This is the edge member along the control side of a 10 t transfer cart: it borders the deck, hides signal cables and holds an emergency stop.

Datum: cart middle, at floor level. The outer face is at y -985, under a deck whose underside is at z 540 and whose edge is at y -1,000. Between x -898 and 518 the deck lifts off over the battery; there, brackets from the main beam at x -640 and 0 carry your member. The skirt begins at z 400. Similar members cross the ends, with outer faces at x ±1,785, and must meet yours in closed corners. The main beam's face at y -780 limits the depth.

Lifting lugs are welded outside at x ±1,380, each pulling 11.7 kN upward, 38 mm out from the face; a gusset on the inside will back each one. The stop is a standard 22 mm control at x -410, z 485, with contacts reaching 40 mm behind whatever it is mounted in. Forklifts will brush against it. 100 a year.

A steel channel with its back outward does all three jobs: a smooth face outside, an open duct inside, and two flanges to weld to the deck's fixed end plates and the skirt rails. The lift-off plate only lies on the upper flange and must not be welded to it. I saw it from 140 x 60 x 6 mm S235 section, so the height fills z 400 to 540 and nothing needs bending.

The ends are mitred at 45°. The back is 3,570 mm long and the flange edges 3,450, so the corners close without a cap.

Inside, the channel is 54 mm deep. The stop's contacts need 40, and the cables pass below them. The control sits in one 22.3 mm hole, 15 mm above mid-height. Its mushroom stands 39 mm out from the face, 24 mm beyond the deck's edge, where a passing forklift could break it off if nothing guarded it. So two upright steel bars, 10 mm thick and 100 mm long, are welded to the face at mid-height, 60 mm to each side of the hole. They stand 45 mm out, 6 mm further than the mushroom, and the 110 mm between them leaves room for a palm.

Each lug brings 11.7 × 0.038 = 0.44 kN m of twist. A 6 mm wall alone would flex under that, so the gussets behind the lugs fit into the open side of the channel and spread it to the flanges.

The part in OpenSCAD (millimetres):

```openscad
// Side band.

$fn = 96;

DECK_L = 3600;
DECK_T = 10;
DECK_Z = 550;
LIP = 15;
END = DECK_L / 2 - LIP;
UNDER = DECK_Z - DECK_T;
// channel, back outward; signal cables lie in it
BAND_H = 140;
BAND_W = 60;
BAND_T = 6;
BAND_Z = UNDER - BAND_H;
BAND_MID = BAND_Z + BAND_H / 2;
STOP_X = 410;
STOP_Z = 485;
BUTTON_HOLE = 22.3;  // IEC 60947-5-1 hole for 22 mm controls
GUARD = [10, 100, 45];  // bars welded on beside the stop, which stand out further than its mushroom
GUARD_AT = 60;  // from its middle to theirs
STOP_HOLE = [-STOP_X, BAND_MID - STOP_Z];  // on a band: x along it, y down, z inward from its back
eps = 0.01;

module channel() {
    difference() {
        // mitres
        rotate([90, 0, 0])
            linear_extrude(BAND_H, center = true)
                polygon([
                    [-END, 0],
                    [END, 0],
                    [END - BAND_W, BAND_W],
                    [-END + BAND_W, BAND_W]
                ]);
        translate([-END, -BAND_H / 2 + BAND_T, BAND_T])
            cube([2 * END, BAND_H - 2 * BAND_T, BAND_W]);
        translate([STOP_HOLE[0], STOP_HOLE[1], -eps])
            cylinder(d = BUTTON_HOLE, h = BAND_T + 2 * eps);
    }
}

module guard() {
    translate([-GUARD[0] / 2, -GUARD[1] / 2, -GUARD[2]])
        cube([GUARD[0], GUARD[1], GUARD[2] + eps]);  // sunk into the back by eps
}

union() {
    channel();
    for (side = [-1, 1])
        translate([-STOP_X + side * GUARD_AT, 0, 0])
            guard();
}
```
